A drone stands on two skids of 35 mm aluminium tube. Between the two leg fittings on each skid, 208 mm of tube is bare. Cover it so that the aircraft lands softly, does not slip on smooth floors and does not scratch them.

The fittings reach 22 mm below the tube's axis and must stay off the ground when it stands. The aircraft weighs 51 kg and may stand with 50 kg of payload; the skids' ends, 297 mm beyond each fitting, wear the same foam. The cover goes on from the tube's end before the fittings do, and must not creep or rattle afterwards. It will meet grit, wet grass and sun.

200 a year. The workshop should be able to renew it cheaply.

Nothing here carries a precise load, so I cut a length of stock foam tube: no tool, and a spare costs little. Order it in closed-cell EPDM, which stands sun and wet, with a stiffness of at least 70 kPa at 25% squeeze.

The outside is 50 mm. Its underside is then 25 mm below the axis, 3 mm lower than the fittings, so foam meets the floor first. In a hard landing it gives those 3 mm before metal touches. It is a pad, not the main spring.

Standing with its payload, the aircraft presses with 990 N on 1604 mm of foam, the skids' ends included. The foam then sinks about 1.5 mm: it meets the floor in a strip 17 mm wide, squeezed on average by 1 mm of its 8 mm wall, at 35 kPa. That leaves the fittings about 1.5 mm clear. Soft pipe foam, of 20 kPa at 25% squeeze, would let them touch.

The bore is 34 mm, 1 mm under the tube, so the sleeve stretches on and grips without adhesive. At 208 mm long it fills the space between the fittings, which stop it from creeping. With the fittings in place, a new sleeve is slit, laid round the tube and bonded at the slit.

The model, in FreeCAD:

```python
"""Middle sleeve."""

import FreeCAD as App
import Part
from FreeCAD import Vector

LEFT = Vector(0, 1, 0)
LEG_Y = 126
SLEEVE_D = 50
SLEEVE_BORE = 34
TEE_L = 44


def rod(at, along, d, length):
    return Part.makeCylinder(d / 2, length, at, along)


MID_SLEEVE_L = 2 * LEG_Y - TEE_L
length = MID_SLEEVE_L

sleeve = rod(Vector(0, 0, 0), LEFT, SLEEVE_D, length)
sleeve = sleeve.cut(rod(Vector(0, 0, 0), LEFT, SLEEVE_BORE, length))

result = sleeve
Part.show(result)
```
